A tie rod keeps the two shafts of a shelf lift in step. Your part joins it to the lever at each end, 4,000 pieces a year.

Set zero at the rod's free face. The rod is 12 mm thick and carries a PTFE-lined bush, 16 mm bore and 11 mm long, whose flange ends at 13 mm. The rod's hole for the bush is 18 mm, chamfered to 19 mm at the free face. The lever lies from 13.2 to 33.2 mm with a plain 16 mm hole. The rod is on one side of the lever only, so the joint is overhung.

The rod pulls with 2,900 N under a full shelf, and the joint turns through 84° at each lift. No grease, some dust. For service, whatever locks the joint must be reached from the lever's side.

The overhang bends the pin: 2,900 N acts about 6.7 mm from the lever's face, 19 Nm, which is 49 MPa on a 16 mm shank. The bush sees 2,900 / (16 × 11) = 16 MPa with a large swing, so the surface has to be hard and smooth. 16MnCr5, case hardened and ground to 15.96 mm, does both.

A head 20 mm across and 3 mm thick holds the rod on. On the lever's side a standard 16 mm circlip sits in a groove 33.6 mm from the head. That leaves 0.6 mm of total end play, so the rod can't bind between head and lever. The tip has a small chamfer to enter the bush without scraping its lining. The pin is 40.1 mm long and is turned complete from bar before hardening.

CAD program (build123d, mm):

```python
"""Rod pin. z = 0 is the underside of the head, 0.4 mm outside the rod's free face; +z points toward the lever."""

from build123d import *

PIN_D = 16
PIN_PLAY = 0.04
PIN_HEAD = (20, 3)
PIN_GRIPS = {"fork": 54, "crank": 36.6, "rod": 33.6}
CIRCLIPS = {16: (15.2, 1, 2.2), 30: (28.6, 1.5, 3.5), 35: (33, 1.5, 3.9)}  # DIN 471: groove, thickness, width


def groove(d, z):
    """The corners of a circlip groove that starts at z."""
    root, t, _ = CIRCLIPS[d]
    return [(d / 2, z), (root / 2, z), (root / 2, z + t + 0.1), (d / 2, z + t + 0.1)]


def pin_profile(grip):
    r, head = (PIN_D - PIN_PLAY) / 2, PIN_HEAD[0] / 2
    return [(0, -PIN_HEAD[1]), (head, -PIN_HEAD[1]), (head, 0), (r, 0), *[(min(x, r), z) for x, z in groove(PIN_D, grip)], (r, grip + 2.7), (r - 0.8, grip + 3.5), (0, grip + 3.5)]


profile = pin_profile(PIN_GRIPS["rod"])

with BuildPart() as part:
    with BuildSketch(Plane.XZ):
        Polygon(*profile, align=None)
    revolve(axis=Axis.Z)

result = part.part
```
